Each pole of a small disconnect connector needs a female contact on the end of a lead; three per connector, 60,000 a year. It carries 6 A.

It receives a blade 2.4 x 0.8 mm, which slides in from above whenever the breaker is racked in, about 500 times. The lead is stranded, 0.75 mm², 1.6 mm over its insulation.

All positions are from the pole's axis at the connector's underside, z up, with the blade's thickness along y. The cell is 4.45 (x) by 4.8 mm (y), open at the bottom, and narrows to 3.5 mm in x at z 17. The blade's guide slit, 1.4 mm wide, begins at z 25.3; the contact must stay below it. On the +y side a channel 1.7 mm wide, centred at x 0.4, reaches out to y 3.3. Its floor lies at z 6.7 and slopes 15 degrees down toward the outside. The contact must click in from below and then resist a firm tug on the lead.

Spring, conductor and crimp in one piece call for phosphor bronze: 0.3 mm strip, formed in a reel-fed progressive die with inside radii of 0.6 mm at the box. Silver plating keeps the wiping faces low in resistance.

A three-sided box, 3.8 x 4.3 mm, fits the cell and stops under its narrowing at z 17. From its two cheeks rise leaves 2.2 mm wide, which stand 0.1 mm apart and flare at the top to let the blade in. The blade spreads each by about 0.36 mm. Over 6.4 mm of leaf, the rate is 110,000 x 2.2 x 0.3³ / (4 x 6.4³) = 6.2 N/mm, so each presses with about 2.2 N. The leaves end near z 25, under the slit.

A lance 1.3 mm wide points down and 7 degrees outward from one cheek. It springs into the channel, and a tug drives its end down the slope into the corner. Below, a spine 1.4 mm wide carries two crimps, one on the strands and one on the insulation.

The model, in FreeCAD:

```python
"""Contact."""

import math

import FreeCAD as App
import Part
from FreeCAD import Vector

PLAY = 0.1
SHOULDER_Z = 17
LOCK_X = 0.4
CONTACT_T, CONTACT_R, BOX_W, BOX_T = 0.3, 0.6, 3.8, 4.3
WEB_X, WEB_W = (CONTACT_T - BOX_W) / 2, BOX_T - 2 * (CONTACT_R + CONTACT_T)
CHEEK = [WEB_W / 2, (-90, CONTACT_R), BOX_W - CONTACT_R - CONTACT_T]
BOX_FOOT, BOX_TOP, WEB_FOOT, RELIEF = 14.4, SHOULDER_Z - PLAY, 10.2, 0.8
LEAF, LEAF_X, LEAF_W = [0.5, (19, CONTACT_R), 5.2, (-64, 1.2), 1.3], 0.2, 2.2
LANCE, LANCE_W = [0.5, (7, 4), 6.5], 1.3
BARRELS = [(4.8, 6.4), (7.2, 9.6)]  # the crimps on the insulation and on the strands
SPINE_W = 1.4
CRIMPED = [[(-82, 0.1), 0.5, (-95, 0.85)], [(-86, 0.1), 0.15, (-184, 0.25)]]  # a B-crimp that closes 0.75 mm2 to 0.61


def left(heading):
    """The unit vector to the left of a heading in the XY plane."""
    angle = math.radians(heading)
    return Vector(-math.sin(angle), math.cos(angle), 0)


def strip(start, heading, thickness, steps):
    """The run of a bent strip: each step is a straight length, or a bend (angle, inside radius)."""
    end, side = Vector(start[0], start[1], 0), thickness / 2
    right_edges, left_edges = [], []
    foot = Part.makeLine(end + left(heading) * side, end - left(heading) * side)
    for step in steps:
        if isinstance(step, tuple):
            angle = step[0]
            radius = math.copysign(step[1] + side, angle)
            centre = end + left(heading) * radius
            for offset, edges in ((-side, right_edges), (side, left_edges)):
                points = [centre + left(heading + angle * t) * (offset - radius) for t in (0, 0.5, 1)]
                edges.append(Part.Arc(*points).toShape())
            heading += angle
            end = centre - left(heading) * radius
        else:
            run = left(heading - 90) * step
            for offset, edges in ((-side, right_edges), (side, left_edges)):
                corner = end + left(heading) * offset
                edges.append(Part.makeLine(corner, corner + run))
            end = end + run
    tip = Part.makeLine(end - left(heading) * side, end + left(heading) * side)
    return Part.Face(Part.Wire([*right_edges, tip, *reversed(left_edges), foot]))


def upright(x, width, profile):
    """Stand a profile up in the YZ plane and give it a width centred on x."""
    solid = profile.extrude(Vector(0, 0, width))
    solid.Placement = App.Placement(Vector(x - width / 2, 0, 0), App.Rotation(Vector(1, 1, 1), 120))
    return solid


wings = CRIMPED

cheek_y = (BOX_T - CONTACT_T) / 2
sections = [(BARRELS[0][0], WEB_FOOT, [SPINE_W / 2]), (WEB_FOOT, BOX_FOOT, [WEB_W / 2]), (WEB_FOOT, BOX_FOOT - RELIEF, [BOX_T / 2]),
            (BOX_FOOT, BOX_TOP, CHEEK), *[(*span, [SPINE_W / 2, *wing]) for span, wing in zip(BARRELS, wings)]]

parts = []
for z0, z1, steps in sections:  # spine, web, guide edges, cheeks and crimp wings
    solid = strip((WEB_X, 0), 90, CONTACT_T, steps).extrude(Vector(0, 0, z1 - z0))
    solid.translate(Vector(0, 0, z0))
    parts.append(solid)

# the two leaves grip the breaker's blade
parts.append(upright(LEAF_X, LEAF_W, strip((cheek_y, BOX_TOP), 90, CONTACT_T, LEAF)))
half = parts[0].multiFuse(parts[1:]).removeSplitter()
contact = half.fuse(half.mirror(Vector(0, 0, 0), Vector(0, 1, 0))).removeSplitter()

# the lance locks in its channel
lance = upright(LOCK_X, LANCE_W, strip((cheek_y, BOX_FOOT), -90, CONTACT_T, LANCE))
contact = contact.fuse(lance).removeSplitter()

result = contact
Part.show(result)
```
